The steadied camera of a drone, 1.05 kg with its motors, hangs from this part on eight rubber dampers, and the part hangs from two rails. From the camera's pan axis, with y backward, the rail clamps have M3 bolts at x = ±68 and ±87, y = -36 and 52; the dampers button into 8 mm holes at (±46, ±20) and (±26, ±42), four 6 mm hexagon safety pins at (±39, ±34) must pass freely, cables come down on the axis, and a 32 x 24 mm video sender is stuck below at (76, -58), and its 4 mm cable comes down through the plate at (-56, -59). Landings reach 3 g, mass matters, and 60 are needed a year.

All the neighbours meet it in one plane, so it is a flat plate: 1.2 mm 6061-T6, 186 x 128 mm, cut by laser, brushed and anodised.

At 3 g the camera pulls with 31 N. The plate spans from one pair of inner bolts to the other, and the moment between the dampers is about 500 N mm. Beside the central opening about 41 mm of metal is left across the section, so the stress is 500 / (41 x 1.2² / 6) = 51 MPa.

That allows large windows. A 68 x 62 mm opening on the axis passes the cables and gives access to the motor below. Two side windows and a front slot save more weight. The slot also passes the sender's cable, and it stops short of the sender, which needs a flat seat. The webs between these openings and the damper and bolt holes stay above 6 mm. The pins get 11 mm holes, 2 mm clear of their corners, so that they don't touch while the dampers work.

The model, in CadQuery:

```python
"""Mount plate. y points backward; the pan axis stands at x = 0, y = -170, and z = 0 is the underside."""

import cadquery as cq

SHEET = 1.2
M3_CLEAR = 3.4
RAIL_X = 77.5
CLAMP_BOLT = 9.5
PAN_Y = -170
MOUNT_W, MOUNT_FRONT, MOUNT_REAR, MOUNT_CLAMP_Y = 186, -240, -112, (-206, -118)
DAMPER_NECK_D = 8
DAMPERS = tuple((sx * x, sy * y) for x, y in ((46, 20), (26, 42)) for sx in (1, -1) for sy in (1, -1))
KEEPERS = tuple((sx * 39, sy * 34) for sx in (1, -1) for sy in (1, -1))  # anti-drop pins
KEEPER_WAY_D = 11


def clamp_bolts(stations, sides=(1, -1)):
    return [(s * (RAIL_X + k * CLAMP_BOLT), y) for y in stations for s in (1, -1) for k in sides]


base = cq.Workplane("XY")
pan = cq.Workplane("XY", origin=(0, PAN_Y, 0))

pan_window = pan.rect(68, 62).extrude(SHEET).edges("|Z").fillet(14)
side_windows = pan.pushPoints([(72, 8), (-72, 8)]).rect(29, 72).extrude(SHEET).edges("|Z").fillet(8)

plate = (
    cq.Workplane("XY", origin=(0, (MOUNT_FRONT + MOUNT_REAR) / 2, 0))
    .rect(MOUNT_W, MOUNT_REAR - MOUNT_FRONT)
    .extrude(SHEET)
    .edges("|Z")
    .fillet(6)
    .cut(pan_window)
    .cut(side_windows)
    .copyWorkplane(base)
    .pushPoints(clamp_bolts(MOUNT_CLAMP_Y))
    .circle(M3_CLEAR / 2)
    .cutBlind(SHEET)
    .copyWorkplane(pan)
    .pushPoints(DAMPERS)
    .circle(DAMPER_NECK_D / 2)
    .cutBlind(SHEET)
    .copyWorkplane(pan)
    .pushPoints(KEEPERS)
    .circle(KEEPER_WAY_D / 2)
    .cutBlind(SHEET)
    .copyWorkplane(base)
    .pushPoints([(-14, MOUNT_FRONT + 11)])
    .slot2D(132, 12)
    .cutBlind(SHEET)
)

result = plate
```
